Overhead switches are worked from the floor with a hook stick, so the handle needs an eye that also takes a 6 mm padlock shackle; 2,000 a year. It sits on the flat flank of the handle's neck, on 4 mm rivets 12 and 25 mm outward from a datum that lies 62 mm from the handle's axis. In the off position a fixed lug with an 8 mm hole stands 41 mm from the datum toward the axis and 47 mm out from the flank, and the shackle must join the two. The hook pulls away from the flank with up to 105 N.

Hook and padlock both want a closed loop standing off the neck, so I cut foot and loop in one piece from 3 mm S235 and bend it once. The foot is 16 mm wide and carries the two rivets.

The loop leans 20 degrees toward the axis, which brings it nearer the fixed lug for the shackle. It is a rounded triangle with a 5 mm rim. A circle of nearly 14 mm fits inside, so a 6 mm shackle passes easily and there is room to find the hole with a hook from below.

Because of the lean, the hook pulls up to 13.5 mm to one side of the bend. That makes 105 x 13.5 = 1,420 Nmm on a 16 x 3 mm section, or 59 MPa. The pull also lifts the foot between the bend and the first rivet, so the worst place is at that rivet's hole, 13.5 + 12 = 25.5 mm from the pull: 105 x 25.5 = 2,680 Nmm on the 11.8 x 3 mm left beside the 4.2 mm hole, or 151 MPa, still under the steel's 235. The bend's inside radius equals the thickness.

CAD program (CadQuery, mm):

```python
"""Eye. For the hook stick, and for a padlock through the lock lug."""

from math import cos, radians, sin, tan
import cadquery as cq

PLATE_T = 3
EYE_LEAN = 20
EYE_RIVETS = (12, 25)


def polar(r, angle):
    return cq.Vector(r * cos(radians(angle)), r * sin(radians(angle)), 0)


corner, way = cq.Vector(0, PLATE_T / 2, 0), polar(1, 90 + EYE_LEAN)
side = polar(PLATE_T / 2, EYE_LEAN)
mitre = cq.Vector(tan(radians((90 - EYE_LEAN) / 2)), 1, 0) * (PLATE_T / 2)
end = corner + way * 22

# Sheet, bent with an inside radius of its own thickness
eye = (
    cq.Workplane("XY")
    .polyline([
        (EYE_RIVETS[1] + 7, 0),
        (EYE_RIVETS[1] + 7, PLATE_T),
        (corner + mitre).toTuple(),
        (end + side).toTuple(),
        (end - side).toTuple(),
        (corner - mitre).toTuple(),
    ])
    .close()
    .extrude(16 / 2, both=True)
    .edges(cq.selectors.NearestToPointSelector((corner + mitre).toTuple()))
    .fillet(PLATE_T)
    .edges(cq.selectors.NearestToPointSelector((corner - mitre).toTuple()))
    .fillet(2 * PLATE_T)
)

plane = cq.Plane(origin=corner, xDir=way, normal=polar(1, EYE_LEAN))
triangle = cq.Wire.makePolygon(
    [plane.toWorldCoords(p) for p in ((14, -8), (58, -8), (14, 30))], close=True
)
loop = triangle.fillet2D(8, triangle.Vertices())
eye = eye.union(cq.Workplane(plane).add(loop).toPending().extrude(PLATE_T / 2, both=True))
eye = eye.cut(
    cq.Workplane(plane).add(loop).toPending().offset2D(-5).extrude(PLATE_T, both=True)
)
eye = eye.cut(
    cq.Workplane("XZ")
    .pushPoints([(x, 0) for x in EYE_RIVETS])
    .circle(4.2 / 2)
    .extrude(-2 * PLATE_T)
)

result = eye
```
